- Holds the outer ring of a robot joint's output bearing and centres the motor case on it.
- Datum: front face of the bearing, z = 0, on the joint's axis.
- Bearing: crossed rollers, 50 × 66 × 8 mm, width 0/−0.02 mm. Its outer ring must be clamped axially, since it is only pushed in by hand.
- In front, at z = 0: a flat retainer that covers the outer ring's face.
- Behind, at z = 8: the motor case, with a 71.2 mm H6 bore.
- Around it: a housing bore of 81 mm.
- Screws passing through: twelve M2.5 on a 76 mm circle at 15°, 45° and so on, and two more at 0° and 180°.
- Turning plate behind the bearing: 55 mm across to z = 10, then 70 mm.
- Load: up to 107 N·m of tilt. Grease inside.
- 3,000 a year.

This ring decides how true the joint runs, so bearing seat and motor pilot must share one axis. I turn it from 7075 tube and drill the bolt circle on a mill.

The bearing seat is 66 mm JS6 and 7.96 mm deep, held to ±0.01 mm. The 8 mm ring therefore stands 0.01 to 0.05 mm proud, and the screws clamp it between the retainer and a lip behind. The lip's bore is 61 mm, so it touches only the outer ring.

A 1.5 mm pilot, 71.19 mm across, enters the motor case. It ends at z = 9.5, which leaves 0.5 mm to the turning plate. The outside is 80.88 mm, loose enough to slide into the housing.

All fourteen holes are 2.8 mm. They leave 3.6 mm of metal to the bearing seat and about 1 mm to the outside. That is thin, but the housing surrounds it and the screws only press the ring flat.

CAD program (build123d, mm):

```python
"""Large gear case. The bearing's front face, z = 0 in the brief, lies at z = 9 here."""

import math
from types import SimpleNamespace
from build123d import *

LEAD = 0.4  # lead-in chamfer
SLIP = 0.06  # comes off the radius of a module in its housing
GEAR_FIT = 0.005  # comes off the radius of the pilots that centre a gear set (js6, in H6 or the circular spline's H7)
NIP = 0.04  # an output bearing's seats are so much shorter than its rings, which the screws therefore clamp
GAP = 0.3  # between pieces that pass each other
CLEAR = {2: 2.2, 2.5: 2.8, 3: 3.4, 4: 4.5}
CAP_TILT = 9.5
PLAIN_FLOOR = (2.5, 2.5)  # width and thickness of a socket's floor
LARGE = SimpleNamespace(
    name="Large", r=42.5, branch_z=47.5, branch_x=53, band=4.8, mouth_z=94, rim_r=41.3, rim_h=6.8, cap_r=34, cap_shift=2.8,
    wall=3.5, mouth_r=38, socket_r=35.5, spigot=4, seam_screw=(2.5, 10), seam_screws=18, tube_r=32.5, tube_bore=30,
    bearing=(25, 33, 8), bearing_z=9, land_r=27.5, lip_r=30.5, retainer_t=2, bolt_r=38, bolts=12, bolt_length=30,
    ledge_z=32, ledge_t=8, hub_screw=(4, 12), hub_screw_r=19, carrier_t=3, pack_screw=(2.5, 16), clock_pin=(2.5, 18),
    gear_r=35, gear_t=7, gear_screw=(3, 8), gear_screw_r=31, gear_screws=12, flex_r=25.4, gear_length=29, cam_t=6,
    boss_r=19, boss_t=3, boss_screw=(4, 10), boss_screw_r=14.5, boss_screws=12, web_t=7,
    dowel=(4, 10), brake_spring=(4, 1.35), stator=(21.5, 32, 14), drum_r=18, post_r=30, floor=PLAIN_FLOOR, seam_dowels=(), board_r=35, board_flat=29,
    tube_plug=(-29.5, 0), branch_plug=(13.5, -8), motor_plug=(13.5, 8.5), brake_plug=(5.5, -21.5),
    lead_loop=((37, 1),), phase=(18, 10), tie_side=180, motor_lead=62, brake_lead=21, tube_lead=17, branch_lead=31)
SMALL = SimpleNamespace(
    name="Small", r=33, branch_z=36, branch_x=46, band=4, mouth_z=78, rim_r=31.5, rim_h=5.8, cap_r=23.5, cap_shift=2.2,
    wall=3, mouth_r=28.5, socket_r=26, spigot=3.5, seam_screw=(2, 8), seam_screws=12, tube_r=23, tube_bore=21,
    bearing=(17.5, 23, 5), bearing_z=8, land_r=19, lip_r=21.5, retainer_t=1.5, bolt_r=28.4, bolts=6, bolt_length=25,
    ledge_z=26, ledge_t=6.5, hub_screw=(2.5, 10), hub_screw_r=15, carrier_t=2.5, pack_screw=(2.5, 12), clock_pin=(2.5, 16),
    gear_r=25, gear_t=5.5, gear_screw=(2.5, 8), gear_screw_r=22, gear_screws=6, flex_r=17.8, gear_length=23.5, cam_t=5,
    boss_r=14, boss_t=2.5, boss_screw=(2.5, 6), boss_screw_r=11.5, boss_screws=12, web_t=3.5,
    dowel=(2.5, 8), brake_spring=(3, 1.25), stator=(14.5, 22, 8), drum_r=11, post_r=23, floor=(6.5, 4.5), seam_dowels=(0, 90, 210), board_r=26.5, board_flat=21,
    tube_plug=(-22, 0), branch_plug=(15.5, -5.6), motor_plug=(15.5, 7.9), brake_plug=(6, -19.5),
    lead_loop=((21, 13), (26, 7)), phase=(22, 2.5), tie_side=0, motor_lead=47, brake_lead=22, tube_lead=16, branch_lead=43)
REAR_BEARING = (8.5, 11.5, 4)
TUBE_BEARING = (4, 6, 3.5)
WINDING = 2.5
WEB_T = 2
ROTOR_GAP = 0.5
PACK_SCREWS = 2
NUT_LIP = 0.5
PLATE_PILOT = 1.5
PLATE_UNDER = 0.5
COLLAR_T = 1.9
LINING_T = 0.4
PRESSURE_T = 0.6
SHIM_T = 0.2
SPRING_H = 0.7
BRAKE_T = 1
SHIELD_T = 2
SHIELD_GAP = 0.7
STANDOFF = 3.5
MOTOR_RING_T = 2.5
MOTOR_RING_THREAD = 2 * LINING_T + BRAKE_T + PRESSURE_T + SHIM_T + SPRING_H
OUTPUT_RING_THREAD = 3
RING_LIP = 0.5
RUN_OUT = 1
for j in (LARGE, SMALL):
    j.edge = j.band / 2  # where the shells end, each side of a seam
    j.seat_r = j.r - 2  # the module's seat in the housing
    j.spigot_r = j.seat_r - GAP
    j.hub_z = j.bearing_z + j.bearing[2]
    j.gear_z = j.hub_z + 2 + j.carrier_t
    j.cup_r = j.gear_r + 0.6
    j.cam_z = j.gear_z + 1.5
    j.web_z = j.gear_z + j.gear_length
    j.flex_length = j.web_z - j.cam_z
    j.trough_z = j.web_z - 1 + WEB_T  # the winding's front end lies in a trough round the flexspline's boss
    j.stack_z = j.trough_z + ROTOR_GAP + WINDING
    j.rear_z = j.stack_z + j.stator[2] + ROTOR_GAP + NUT_LIP  # rear bearing
    j.back_z = j.rear_z + REAR_BEARING[2]
    j.end_z = j.back_z - PLATE_UNDER + PLATE_PILOT  # end of the motor case
    j.disc_z = j.back_z + COLLAR_T + LINING_T
    j.pressure_z = j.disc_z + BRAKE_T + LINING_T
    j.ring_z = j.back_z + COLLAR_T + MOTOR_RING_THREAD  # where the brake's spring bears on the motor's encoder ring
    j.tail_z = j.ring_z + GAP  # end of the motor shaft
    j.magnet_z = j.ring_z + MOTOR_RING_T  # face of both encoder rings
    j.tube_end = j.magnet_z - RING_LIP
    j.tube_bearing_z = j.tube_end - OUTPUT_RING_THREAD - RUN_OUT - TUBE_BEARING[2]
    j.shield_z = j.disc_z + BRAKE_T + SHIELD_GAP
    j.plate_t = j.shield_z - j.end_z + PLATE_PILOT  # end plate, at its rim
    j.board_z = j.shield_z + SHIELD_T + STANDOFF
    j.barrel_r = j.stator[1] + 3.6
    j.tube_z = j.spigot - 1
    j.seam_angles = [360 / j.seam_screws * (k + 0.5) + 5 * (k == 0) for k in range(j.seam_screws)]  # one stands off, and clocks the seam
    j.mouth = Pos(0, 0, j.mouth_z) * Rot(0, -CAP_TILT, 0)
    j.branch = Pos(j.branch_x, 0, j.branch_z) * Rot(0, 90, 0)


def polar(r, angle):
    return r * math.cos(math.radians(angle)), r * math.sin(math.radians(angle))


def circle_of(r, count, first=0.5):
    return [polar(r, 360 / count * (k + first)) for k in range(count)]


def chamfered(corners):
    """Corners (r, z) or (r, z, chamfer) as plain points."""
    points = []
    for k, (r, z, *size) in enumerate(corners):
        if not size:
            points.append((r, z))
            continue
        for other in (corners[k - 1], corners[(k + 1) % len(corners)]):
            share = size[0] / math.dist((r, z), other[:2])
            points.append((r + (other[0] - r) * share, z + (other[1] - z) * share))
    return points


def section(corners, place=Location()):
    """Half the section of a round piece, to be revolved about the z of place."""
    with BuildSketch() as sketch:
        Polygon(*chamfered(corners), align=None)
    return place * Plane.XZ.location * sketch.sketch


def rod(d, depth):
    """What a drill takes out below a face: depth at full size, then its point."""
    with BuildPart() as p:
        revolve(section([(0, 0), (d / 2, 0), (d / 2, -depth), (0, -depth - 0.18 * d)]), Axis.Z)
    return p.part


def on_face(points, z, down=False):
    """Places on a face square to z; down if the face looks toward -z."""
    return [Pos(x, y, z) * Rot(180 * down, 0, 0) for x, y in points]


def holes(tool, places):
    add([place * tool for place in places], mode=Mode.SUBTRACT)


def bearing_seat_corners(j):
    seat, shoulder = j.bearing[1], j.hub_z - NIP
    return [(seat, j.bearing_z, LEAD), (j.seat_r - SLIP, j.bearing_z, 0.3), (j.seat_r - SLIP, j.hub_z, 0.3), (j.cup_r - GEAR_FIT, j.hub_z),
            (j.cup_r - GEAR_FIT, j.hub_z + 1.5, 0.3), (j.lip_r, j.hub_z + 1.5), (j.lip_r, shoulder), (seat, shoulder)]


def pack_screws(j):
    """They close a module, so that it is run in, stocked and fitted as a unit."""
    return circle_of(j.bolt_r, PACK_SCREWS, 0)


def bolt_circle(j):
    return circle_of(j.bolt_r, j.bolts) + pack_screws(j)


j = LARGE
corners = bearing_seat_corners(LARGE)

with BuildPart() as p:
    revolve(section(corners), Axis.Z)
    holes(rod(CLEAR[2.5], j.ledge_z), on_face(bolt_circle(j), j.ledge_z))

result = p.part
```
